A vacuum pump's rotor floats on magnets at 48,000 rpm. This stator core carries the flux that holds one end of its shaft sideways. Datum: shaft axis, the core's mid-height and a 0° mark.

- Pull the shaft with 12 N towards 45°, 135°, 225° or 315°, each by its own pair of poles. Each pole has 140 turns at up to 0.7 A, which changes quickly.
- The steel target on the shaft is 24.5 mm across; the radial gap is 0.25 mm.
- Coil and insulation add 3.55 mm on every side of a pole. The coil lies 15 to 24.2 mm from the axis, its insulation reaches 25.3 mm, and both go on from the bore between fitted neighbours.
- Coils stay within 11.5 mm of mid-height.
- The core slides into a 58 mm column bore. Parts with a 54 mm bore bear on one or both end faces.
- Slots 8 mm wide in the column at the four angles give access for alignment. Epoxy is poured afterwards.
- Vacuum, 75 °C; 1,200 a year.

Twelve newtons from 0.7 A sets the pole area. The field is μ0 × 140 × 0.7 / 0.25 mm = 0.49 T. Two poles of 5 × 15 mm then pull 14.5 N, or 13 N along the line midway between them.

Eight poles start at 22.5°, so each pair straddles one pull direction. A 5 mm pole makes the coil 12.1 mm wide, and fitted neighbours leave 12.7 mm. At 5.5 mm the coil would be 12.6 mm wide and the opening only 12.3 mm.

The core is stamped from NO20 electrical steel and bonded into a stack, because thin sheets keep eddy currents small when the current changes. Bore and outside are ground to 25 and 57.97 mm, which sets the gap and the fit in the column.

The poles end at a 51 mm circle, just behind the insulation. A 2 mm wide notch at 225° takes an aligning blade through the column's slot, and later the epoxy that keys the core. The back is 2.5 mm thick there and carries 0.49 × 5 / 2.5 = 1.0 T, which the steel takes without saturating.

CAD program (build123d, mm):

```python
"""Magnet core."""

from collections import namedtuple
from math import cos, radians, sin
from build123d import *

CORE_D = 57.97
CORE_BORE = 25
KEY_NOTCH = 2
KEY_ANGLE = 225
POLES = 8
POLE_W = 5
POLE_ROOT_D = 51
Radial = namedtuple("Radial", "name offset core_h target_h build")
MAGNET = Radial("Magnet", 33, 15, 17, 3.2)


def polar(r, angle, z=0):
    return (r * cos(radians(angle)), r * sin(radians(angle)), z)


def lamination(root_d):
    """The back of a core. A blade through one of the column's slots lines the notches up, and the potting keys them."""
    Circle(CORE_D / 2)
    Circle(root_d / 2, mode=Mode.SUBTRACT)
    with Locations(polar(CORE_D / 2, KEY_ANGLE)):
        Circle(KEY_NOTCH / 2, mode=Mode.SUBTRACT)


kind = MAGNET

with BuildPart() as part:
    with BuildSketch():
        lamination(POLE_ROOT_D)
        with PolarLocations((CORE_BORE + POLE_ROOT_D) / 4, POLES, 180 / POLES):
            Rectangle((POLE_ROOT_D - CORE_BORE) / 2 + 2, POLE_W)
        Circle(CORE_BORE / 2, mode=Mode.SUBTRACT)
    extrude(amount=kind.core_h / 2, both=True)

result = part.part
```
